In the welded bed of a laser cutting machine, two cross members of 200 mm square tube face each other 1340 mm apart. A lengthwise member must tie them together and carry a loose, roof-shaped heat shield of about 47 kg, whose flanks lean 20° from the vertical and rest on the member's upper edges. Its top may not stand above the cross members. Slag and sparks fall on the shield all day, and someone cleaning the machine may put 1 kN on the middle. The bed is stress relieved after welding. 600 are needed a year.

The job is a straight tie that also serves as a saddle, so a length of rectangular tube does it with two saw cuts, but for two stop bars that the drawing still lacks. I take S355 tube, 100 x 200 x 8 mm, cut to 1340 mm and welded in.

The 200 mm stands upright and equals the height of the cross members, so the tops lie level; the welds run down the flat of their sides. The tube's rounded upper corners, 16 mm in radius, give the leaning flanks a smooth line to rest on. The shield doesn't centre itself: its centre of gravity sinks by about 2 mm if it tips until one flank lies flat on the tube's side, so it is friction that holds it upright. At a friction of 0.2 a sideways push of about 100 N on the ridge tips it, and someone who leans on it with 1 kN can easily give that. So the member as drawn falls short: a flat bar 30 x 10 mm, 220 mm long, must be welded across the tube's underside about 100 mm from each end, before the stress relief. The flanks are 236 mm apart at that height, which leaves 8 mm on each side, and the bars stop the shield after about 2°. Without them it must be set with both lower edges at the same height, kept free of anyone's weight, and looked at again after each cleaning.

Strength doesn't set the section. With 1 kN in the middle the moment is 1000 x 1340 / 4 = 335,000 N mm, and on a section modulus of about 215,000 mm³ that is 1.6 MPa. There are no holes, because the shield needs no screws.

CAD program (build123d, mm):

```python
"""Ridge beam."""

from build123d import *

BED_TUBE = (200, 200, 12)
RIDGE_BEAM = (100, 200, 8)
CROSS_Y = (350, 1890)
ZONE_Y = (CROSS_Y[0] + BED_TUBE[0] / 2, CROSS_Y[1] - BED_TUBE[0] / 2)


def span(pair):
    return pair[1] - pair[0]


CUT = Mode.SUBTRACT


def tube_section(width, height, wall):
    with BuildSketch() as section:
        RectangleRounded(width, height, 2 * wall)
        RectangleRounded(width - 2 * wall, height - 2 * wall, wall, mode=CUT)
    return section.sketch


def prism(section, start, end, plane=Plane.XY, mode=Mode.ADD):
    extrude(plane.offset(start) * section, amount=end - start, dir=plane.z_dir, mode=mode)


def length_of(section, length):
    prism(section, -length / 2, length / 2)


with BuildPart() as p:
    length_of(tube_section(*RIDGE_BEAM), span(ZONE_Y))

result = p.part
```
